Behind the rear wall of a wet chamber, a sliding shield covers the spindle's opening. Slurry creeps past and runs down the dry side. Something must catch it and return it to the chamber.

Datum: the wall's dry face; x from the machine's middle; z from a horizontal joint between the wall's two 1.5 mm stainless sheets.

- The shield runs in two guides that stand 10 mm off the wall. Their outer edges are at x -124 and 122, their lower ends at z 1.
- Three slots through the wall, 20 x 5 mm, at x -20, 40 and 100, from z -8.5 to -3.5, lead back to the chamber.
- The spindle passes overhead, down to z 26.
- Only trickling water and silicon slurry, no load.
- One per machine, 120 yearly.

The catch area is set by the guides: everything that runs down leaves at their lower ends or at the shield's edge between them. A small trough, 258 long, 14 deep and 22 high, reaches 4.5 mm past them at each end and 2.5 mm behind them. Its rim stands at z 12, 11 mm above the guides' ends, so drops fall inside it.

The floor's upper face lies level with the bottom of the three slots, so the water has no step to climb on its way out.

It is 1.5 mm 304, like the wall, so it can be welded on and passivated with it. The blank is laser cut and folded up on three sides. The fourth side stays open because the wall itself closes it. The two folded corners are welded tight.

The part in OpenSCAD (millimetres):

```openscad
// Gutter. x = 0 is the machine's middle, y = 0 the wall's dry face,
// z = 0 the floor's underside, which lies 10 below the joint in the wall.

$fn = 96;

SHEET = 1.5;
GUTTER_XS = [-130, 128];
GUTTER_W = 14;
GUTTER_H = 22;

r = SHEET;          // inside radius of the bends
back = r + SHEET;   // outside radius: how far a bend sets the flat back
gap = 0.2;          // left open at the corners between two flanges
lap = 2;            // how far a bent section reaches into the flat

flat_l = GUTTER_XS[1] - GUTTER_XS[0] - 2 * back;
flat_w = GUTTER_W - back;

function arc(radius, from, to) =
    let (n = $fn / 4)
    [for (i = [0:n])
        let (a = from + (to - from) * i / n)
        [back + radius * cos(a), back + radius * sin(a)]];

// The section of a bent sheet: outer face on x = 0, r is the inside radius.
module strip(high) {
    polygon(concat(
        arc(back, 270, 180),
        [[0, high], [SHEET, high]],
        arc(r, 180, 270),
        [[back + lap, SHEET], [back + lap, 0]]
    ));
}

// A square flange along y, its wall running on past the bend by first and last.
module flange(length, high, first = 0, last = 0) {
    translate([0, length, 0])
        rotate([90, 0, 0])
            linear_extrude(height = length)
                strip(high);
    translate([0, -first, back])
        cube([SHEET, first + length + last, high - back]);
}

union() {
    // flat
    translate([GUTTER_XS[0] + back, 0, 0])
        cube([flat_l, flat_w, SHEET]);

    // right end
    translate([GUTTER_XS[1], 0, 0])
        mirror([1, 0, 0])
            flange(flat_w, GUTTER_H, last = back);

    // rear
    translate([GUTTER_XS[0] + back, GUTTER_W, 0])
        rotate([0, 0, -90])
            flange(flat_l, GUTTER_H, first = r - gap, last = r - gap);

    // left end
    translate([GUTTER_XS[0], 0, 0])
        flange(flat_w, GUTTER_H, last = back);
}
```
